A drone's duct has a hollow wall that must resist twisting. This part closes the hollow from below, between the blocks that hold the two skins apart. Datum: the duct's axis, z from the ground.

1. Inner skin: its face toward the hollow is at radius 149.5. Outer skin: 159.5.
2. It rests on a foam rim whose top is at z 26.5, and is bonded to the rim and both skins.
3. Two stretches must be closed, one on each side of the block at the foot. The shorter is 82.7° long. The other, 172.7° long, takes two of the part.
4. It passes a shear flow of 4.7 N per mm of length from one skin to the other.
5. The hollow above it is free up to z 70.
6. Three go into each of two ducts: 150 a year.
7. It should weigh as little as possible.

The job is to pass shear across a gap 10 mm wide, which takes a thin web and enough glue at each edge. That makes a shallow channel, open upward: a 0.8 mm base with a 0.8 mm leg against each skin.

At 4.7 N/mm the base sees 4.7/0.8 = 6 MPa. The legs make the part 3 mm high, so the glue sees 4.7/3 = 1.6 MPa. With the base alone glued at its edges, it would see nearly 6 MPa.

The width is 9.8 mm, which leaves 0.1 mm of glue a side. An arc of 82° drops into the short stretch with a little play. Two of them leave almost 9° open in the long one, which I accept to have a single part.

It is printed in PA12, as a curved channel this thin would otherwise need a mould or a forming tool.

The part in FreeCAD (millimetres):

```python
"""Sill. Closes a front duct's wall below to a box, which carries the foot's moment round to the body in torsion."""

import FreeCAD as App
import Part
from FreeCAD import Vector

BOND = 0.1
DUCT_R = 160
BORE_R = 149
SKIN = 0.4
SKIRT_R = DUCT_R - BOND  # outside of the outer skins
LINER_R = BORE_R + BOND  # inside of the inner skins
RING_Z = 70
RIM_H = 24
RIM_TENON = 2.5
BLOCK_Z = (RIM_H + RIM_TENON, RING_Z - 0.5)
SILL_ARC = 82
SILL_H = 3
SILL_WALL = 0.8
CORE_R = (LINER_R + SKIN + BOND, SKIRT_R - SKIN - BOND)  # the room between the lower skins

bottom = BLOCK_Z[0]
top = bottom + SILL_H
profile = Part.makePolygon([
    Vector(CORE_R[0], 0, bottom),
    Vector(CORE_R[0], 0, top),
    Vector(CORE_R[0] + SILL_WALL, 0, top),
    Vector(CORE_R[0] + SILL_WALL, 0, bottom + SILL_WALL),
    Vector(CORE_R[1] - SILL_WALL, 0, bottom + SILL_WALL),
    Vector(CORE_R[1] - SILL_WALL, 0, top),
    Vector(CORE_R[1], 0, top),
    Vector(CORE_R[1], 0, bottom),
    Vector(CORE_R[0], 0, bottom),
])
sill = Part.Face(profile).revolve(Vector(0, 0, 0), Vector(0, 0, 1), SILL_ARC)
sill.rotate(Vector(0, 0, 0), Vector(0, 0, 1), -SILL_ARC / 2)

result = sill
Part.show(result)
```
